Design the small drive that turns a power indicator on a door closer, 200,000 a year. Heights are from the face of the plug that the adjusting screw comes through.

- The screw's end is knurled, 9 mm in diameter, from 0 to 4.5 mm. The drive must turn with it and leave its 4 mm hex socket open.
- The pointer wheel has a 14.2 mm bore and must orbit 0.6 mm off the screw's axis. It is 2.1 mm thick and lies on a dial floor at 1.2 mm.
- That floor has a 16 mm hole round the screw.
- The pointer must not lift off. Its arrow starts 10 mm from its own centre and must stay visible.
- The pointer is ABS. Fitting is by hand press, after the pointer.

One moulding does both jobs: it drives the pointer and keeps it down. Acetal is chosen because it slides well on ABS and stretches over a knurl without cracking. The 8.9 mm bore is 0.1 mm tight on the 9 mm knurl, about 1 % of stretch, and runs right through so that a key reaches the socket.

The drum is 14 mm in diameter and 0.6 mm off the bore's axis. Its thin side is still 1.95 mm thick, and its far side passes the dial's hole with 0.4 mm to spare. It starts 0.3 mm above the plug, so it doesn't rub there.

At 3.5 mm an 18 mm flange, 1 mm thick, leaves the pointer 0.2 mm of end play. Centred on the screw, it overlaps the pointer's bore by at least 1.3 mm and stops 0.4 mm short of the arrow at its nearest. The mould parts under the flange.

The part in CadQuery (millimetres):

```python
"""Dial eccentric."""

import cadquery as cq

KNURL_D = 9
THROW = 0.6
ECCENTRIC_D = 14
ECCENTRIC_Z = (0.3, 3.5, 4.5)
ECCENTRIC_FLANGE = 18

z0, z1, z2 = ECCENTRIC_Z
eccentric = (
    cq.Workplane("XY", origin=(THROW, 0, z0))
    .circle(ECCENTRIC_D / 2)
    .extrude(z1 - z0)
)
flange = (
    cq.Workplane("XY", origin=(0, 0, z1))
    .circle(ECCENTRIC_FLANGE / 2)
    .extrude(z2 - z1)
)

result = (
    eccentric.union(flange)
    .faces(">Z")
    .workplane(origin=(0, 0, z2))
    .hole(KNURL_D - 0.1)  # pressed onto the power screw's knurl
)
```
